In a 200 V servo motor, each end of the stator stack needs a piece that keeps the windings off the steel. At one end it also carries a ring-shaped circuit board. One design serves both ends, 6,000 a year.

- Stack: 12 teeth, 8.5 mm wide, the first at 0°. Slots run from 31 to 46 mm from the axis, with 3.5 mm mouths that a winding needle uses. Bore 57 mm.
- Locating holes: three of 3 mm, 49 mm from the axis at 90°, 210° and 330°. Allow 0.25 mm of stray in your spacing.
- Coils: 0.85 mm wire, bent no tighter than R1, building up 6.8 mm over a tooth at its outer end and 3 mm at its inner end. In the slots the wire lies in paper liners, 0.25 mm thick, which reach 2.5 mm past the stack's face. Outside the liners, no wire nearer than 2.5 mm to the steel.
- Board: 102 mm outside, 62 inside, its near face 13.5 mm from the stack.
- The housing's bore is 104 mm, and a rotor turns inside.
- 110 °C, flame class V0.

Twelve teeth, walls and pegs in one insulating piece, 6,000 times a year, call for injection moulding. PBT with 30 % glass, grade V0, meets the heat and flame demands.

The base repeats the stack's slots and is 3.5 mm thick: 2.5 mm of distance to the steel plus the R1 edge round which the wire bends. A twelve-sided wall stands outside the coils, flat behind each tooth, and rises to 13.5 mm to carry the board. That leaves 10 - 6.8 = 3.2 mm over the highest turns. At the inner end of each tooth a post 5.5 mm high keeps the 3 mm of wire there out of the bore.

Three pegs of 2.6 mm enter the 3 mm holes, and the 0.4 mm of play takes up the stray in spacing. The piece can then shift 0.2 mm, so with 103 mm outside it still clears the housing by 0.3. The inside is 58 mm, behind the stack's own bore. Walls and posts have 1° of draft.

The model, in FreeCAD:

```python
"""End insulator. Lies on the stack at z = 0; its walls keep the coils in and carry the connection board."""

import math
import FreeCAD as App
import Part
from FreeCAD import Vector

STATOR_BORE = 57
TEETH, TOOTH_W, TOOTH_FROM, TOOTH_TO = 12, 8.5, 31, 46
SLOT_MOUTH_W, SLOT_MOUTH_TO = 3.5, 30
PEG_R = 49
PEG_D = 3
PEG_L = 2
PEG_PLAY = 0.4  # the moulded pegs stand 85 apart, and stray 0.25 from the punched holes
INSULATOR_OD, INSULATOR_ID, INSULATOR_T, INSULATOR_H = 103, 58, 3.5, 13.5  # solder joints stay 2.5 clear of the coils
WINDING_R, COIL_STOP_H = 1, 5.5  # the edge that the wire bends round, and the post that keeps it from the bore


def polar(radius, angle):
    return radius * math.cos(math.radians(angle)), radius * math.sin(math.radians(angle))


def ring_of(radius, angles):
    return [polar(radius, angle) for angle in angles]


def slope(length, angle):
    """What a diameter gains over that length of draft."""
    return 2 * length * math.tan(math.radians(angle))


HALF_PITCH = 180 / TEETH


def slot_side(inset=0.0):
    """One wall of the slot that lies along x, from its mouth to the middle of its floor."""
    def on_tooth(along, beside):
        (cx, cy), (sx, sy) = polar(along, HALF_PITCH), polar(beside, HALF_PITCH - 90)
        return cx + sx, cy + sy

    flank, floor = TOOTH_W / 2 + inset, TOOTH_TO - inset
    return [(SLOT_MOUTH_TO + 1.5 * inset, SLOT_MOUTH_W / 2), on_tooth(TOOTH_FROM + inset, flank), on_tooth(floor, flank), (floor / math.cos(math.radians(HALF_PITCH)), 0)]


def both_sides(side):
    return side + [(x, -y) for x, y in side[-2::-1]]


def slot_outline():
    return both_sides([(STATOR_BORE / 2 - 1, SLOT_MOUTH_W / 2), *slot_side()])


def closed_wire(points, z):
    corners = [Vector(x, y, z) for x, y in points]
    return Part.makePolygon(corners + corners[:1])


def around(shape, start_angle=0.0):
    """Copies of the shape, one per tooth."""
    return [shape.rotated(Vector(0, 0, 0), Vector(0, 0, 1), start_angle + i * 360 / TEETH) for i in range(TEETH)]


def slotted_ring(outside, inside, thickness):
    ring = Part.makeCylinder(outside / 2, thickness)
    bore = Part.makeCylinder(inside / 2, thickness + 2, Vector(0, 0, -1))
    slot = Part.Face(closed_wire(slot_outline(), -1)).extrude(Vector(0, 0, thickness + 2))
    return ring.cut(bore).cut(around(slot, HALF_PITCH))


def wall_outline(apothem, z):
    """A polygon with one flat square to each tooth."""
    radius = apothem / math.cos(math.radians(HALF_PITCH))
    return closed_wire(ring_of(radius, [HALF_PITCH + i * 360 / TEETH for i in range(TEETH)]), z)


def stop_outline(inset, z):
    middle = (INSULATOR_ID / 2 + TOOTH_FROM) / 2 + 0.05
    dx = (TOOTH_FROM - INSULATOR_ID / 2 - 0.2) / 2 - inset
    dy = (TOOTH_W - 0.3) / 2 - inset
    return closed_wire([(middle - dx, -dy), (middle + dx, -dy), (middle + dx, dy), (middle - dx, dy)], z)


PEGS = ring_of(PEG_R, (90, 210, 330))

wall = INSULATOR_H - INSULATOR_T
insulator = slotted_ring(INSULATOR_OD, INSULATOR_ID, INSULATOR_T)

# of one tooth, where the wire bends
y, z = TOOTH_W / 2, INSULATOR_T
bend = WINDING_R * (1 - math.sqrt(0.5))
corner = Vector(TOOTH_FROM, y, z)
on_top = Vector(TOOTH_FROM, y - WINDING_R, z)
on_flank = Vector(TOOTH_FROM, y, z - WINDING_R)
profile = Part.Wire([
    Part.LineSegment(corner, on_top).toShape(),
    Part.Arc(on_top, Vector(TOOTH_FROM, y - bend, z - bend), on_flank).toShape(),
    Part.LineSegment(on_flank, corner).toShape(),
])
edge = Part.Face(profile).extrude(Vector(TOOTH_TO - TOOTH_FROM, 0, 0))
other_edge = edge.mirror(Vector(0, 0, 0), Vector(0, 1, 0))
insulator = insulator.cut(around(edge) + around(other_edge)).removeSplitter()

outer_apothem = TOOTH_TO + 0.1 + INSULATOR_T
inner_apothem = TOOTH_TO + 0.1
outer = Part.makeLoft([
    wall_outline(outer_apothem, INSULATOR_T),
    wall_outline(outer_apothem - slope(wall, 1) / 2, INSULATOR_H),
], True, True)
inner = Part.makeLoft([
    wall_outline(inner_apothem, INSULATOR_T),
    wall_outline(inner_apothem + slope(wall, 1) / 2, INSULATOR_H),
], True, True)

coil_stop = Part.makeLoft([
    stop_outline(0, INSULATOR_T),
    stop_outline(slope(COIL_STOP_H, 1) / 2, INSULATOR_T + COIL_STOP_H),
], True, True)

peg_r = (PEG_D - PEG_PLAY) / 2
pegs = [Part.makeCone(peg_r, peg_r - slope(PEG_L, 2) / 2, PEG_L, Vector(x, y, 0), Vector(0, 0, -1)) for x, y in PEGS]

result = insulator.multiFuse([outer.cut(inner)] + around(coil_stop) + pegs).removeSplitter()
Part.show(result)
```
